The rear bearings of a 10,000 rpm milling spindle sit in a slim barrel. This part closes the barrel's end, and lets spent oil mist out only through a narrow path round the shaft. Distances count from the barrel's end face.

- Join the barrel: 90 mm outside, with an M76 × 1 internal thread 6 mm deep and a 1.5 mm relief beyond it.
- Leave the bearing's outer ring, whose end lies 8 mm inside, 1 mm free to slide as the shaft grows. No bearing load then reaches this part.
- Surround a turning flinger without contact. Its sleeve is 59 mm across, from 8 mm inside to 2 mm behind; its disc is 81.5 mm across, from 2 to 4 mm behind.
- Allow tightening before the flinger is fitted.
- Pass through the milling head's 90 mm bore.
- 300 a year, one per spindle.

The barrel's wall is only 7 mm thick at the thread, so the cover screws in as a whole and needs no screws in that wall. It is turned from 42CrMo4. Thread, shoulder and bore are cut in one chucking, which keeps the bore central round the flinger.

The threaded spigot is 7 mm long and ends 1 mm short of the bearing's outer ring, as the floating bearing asks. A relief at its root lets the shoulder seat on the barrel.

The bore is 59.5 mm and the rear recess 82 mm, each 0.25 mm clear of the flinger all round. The recess floor lies 0.5 mm under the disc. Mist must therefore turn twice through narrow gaps on its way out.

The rim is 89.5 mm across, so it follows the barrel through the head's bore. It is only 3.75 mm wide, so the two 3 mm spanner holes go in the recess floor, where the flinger later covers them.

The part in build123d (millimetres):

```python
"""Rear cover."""

from collections import namedtuple
from math import radians, tan
from build123d import *

Groove = namedtuple("Groove", "mouth root z width")
Holes = namedtuple("Holes", "places d depth thread thread_depth sink point", defaults=(0, 0, 0, 118))
EDGE = 0.5
UNDERCUT_STEP = 0.6
GAP = 0.5  # of the labyrinths


def spaced(count, start=0):
    return [start + 360 * i / count for i in range(count)]


def on_rear(circle, z, angles):
    return [Rot(Z=a) * Pos(circle / 2, 0, z) for a in angles]


ABUTMENT_D = 59
HOUSING_L = 173
REAR_THREAD, REAR_THREAD_Z = 76, HOUSING_L - 7.5  # takes the rear cover, beyond the bearing seat
BARREL_RELIEF = Groove(REAR_THREAD, REAR_THREAD + UNDERCUT_STEP, REAR_THREAD_Z, 1.5)
REAR_COVER_D, REAR_COVER_T, SEAM_D, SEAM_W, FLINGER_D, FLINGER_T = 89.5, 4, 86, 1, 81.5, 2
REAR_SPIGOT_L = HOUSING_L - REAR_THREAD_Z - GAP
REAR_COVER_RELIEF = Groove(REAR_THREAD, 74.5, -BARREL_RELIEF.width, BARREL_RELIEF.width)
FLINGER_FLOOR = REAR_COVER_T - FLINGER_T - GAP
SPANNER_HOLES = Holes(on_rear(68, FLINGER_FLOOR, spaced(2)), 3, 3)  # under the flinger


def sleeve(d, z0, z1, edge=EDGE):
    return [(d, z0, edge), (d, z1, edge)]


REAR_COVER = (
    [(REAR_THREAD, -REAR_SPIGOT_L, 0.7), (REAR_THREAD, 0), (SEAM_D, 0), (SEAM_D, SEAM_W),
     *sleeve(REAR_COVER_D, SEAM_W, REAR_COVER_T, 0.3)],
    [*sleeve(ABUTMENT_D + GAP, -REAR_SPIGOT_L, FLINGER_FLOOR), (FLINGER_D + GAP, FLINGER_FLOOR), (FLINGER_D + GAP, REAR_COVER_T, 0.3)])


def half_section(outside, inside):
    corners = [*outside, *reversed(inside)]
    with BuildSketch(Plane.XZ) as sketch:
        Polygon(*[(d / 2, z) for d, z, *_ in corners], align=None)
        for d, z, *edge in corners:
            if edge:
                chamfer(sketch.vertices().sort_by_distance((d / 2, z))[0], edge[0])
    return sketch.sketch


def solid_section(*outside):
    return half_section(outside, [(0, z) for d, z, *_ in (outside[0], outside[-1]) if d])


def cut_grooves(*grooves):
    for mouth, root, z, width in grooves:
        low, high = sorted((mouth, root))
        revolve(half_section([(high, z), (high, z + width)], [(low, z), (low, z + width)]), Axis.Z, mode=Mode.SUBTRACT)


def point_length(holes):
    return holes.d / 2 * tan(radians(90 - holes.point / 2))


def cut_holes(*patterns):
    for holes in patterns:
        mouth = holes.thread or holes.d
        outline = [(0, -holes.depth - point_length(holes)), (holes.d, -holes.depth)]
        if holes.thread:
            outline += [(holes.d, -holes.thread_depth), (mouth, -holes.thread_depth)]
        if holes.sink:
            outline += [(mouth, (mouth - holes.sink) / 2)]
        drill = revolve(solid_section(*outline, (holes.sink or mouth, 0), (holes.sink or mouth, 1)), Axis.Z, mode=Mode.PRIVATE)
        with Locations(*holes.places):
            add(drill, mode=Mode.SUBTRACT)


with BuildPart() as cover:
    revolve(half_section(*REAR_COVER), Axis.Z)
    cut_grooves(REAR_COVER_RELIEF)
    cut_holes(SPANNER_HOLES)

result = cover.part
```
